Under the drone's power board, live pins at up to 75.6 V look down on a bare metal floor. If a dropped screw or a film of damp bridges the gap, two large batteries feed the short. Please design something that insulates the floor there.

The board is a regular octagon, 212 mm across flats, with corners on the x and y axes. Its underside is 12 mm above the floor. It stands on four brass hexagon pillars, 5.5 mm across flats, at (±42, ±42) from its centre; these must keep their firm seat on the metal. Aft, a fan's frame begins 130 mm from the centre. The hub is shut, but it gets warm and sometimes damp. 100 a year.

The floor needs covering, not the board, so a film stuck to the metal does the job and takes next to none of the 12 mm gap. I use flame-retardant polycarbonate film, 0.5 mm thick, with an adhesive back. That is stiff enough to lay flat in one piece and tough enough for a dropped screw.

The outline repeats the board's octagon with 4 mm more on every side, 220 mm across flats, so a pin at the board's edge still has film beneath it. Its corners reach 119 mm from the centre and stay clear of the fan.

Four 8 mm holes let the pillars stand on bare metal. A pillar is 5.5 mm across its flats, so at most 1.3 mm of floor shows around it. At 100 a year a cutting die isn't worth having; a flatbed knife plotter cuts it from the roll. A laser won't do: it chars polycarbonate, and soot has no place on an insulator.

CAD program (CadQuery, mm):

```python
"""Board liner. Insulates the bottom plate from the live pins above it."""

import math

import cadquery as cq

ARMS = 8
BOARD_FACE = 106
BOARD_SCREW = 42
LINER_T = 0.5

corner_r = (BOARD_FACE + 4) / math.cos(math.pi / ARMS)
corners = [
    (
        corner_r * math.cos(2 * math.pi * i / ARMS),
        corner_r * math.sin(2 * math.pi * i / ARMS),
    )
    for i in range(ARMS)
]

liner = (
    cq.Workplane("XY")
    .polyline(corners)
    .close()
    .extrude(LINER_T)
    .faces(">Z")
    .workplane(origin=(0, 0, LINER_T))
    .rarray(2 * BOARD_SCREW, 2 * BOARD_SCREW, 2, 2)
    .hole(8)
)

result = liner
```
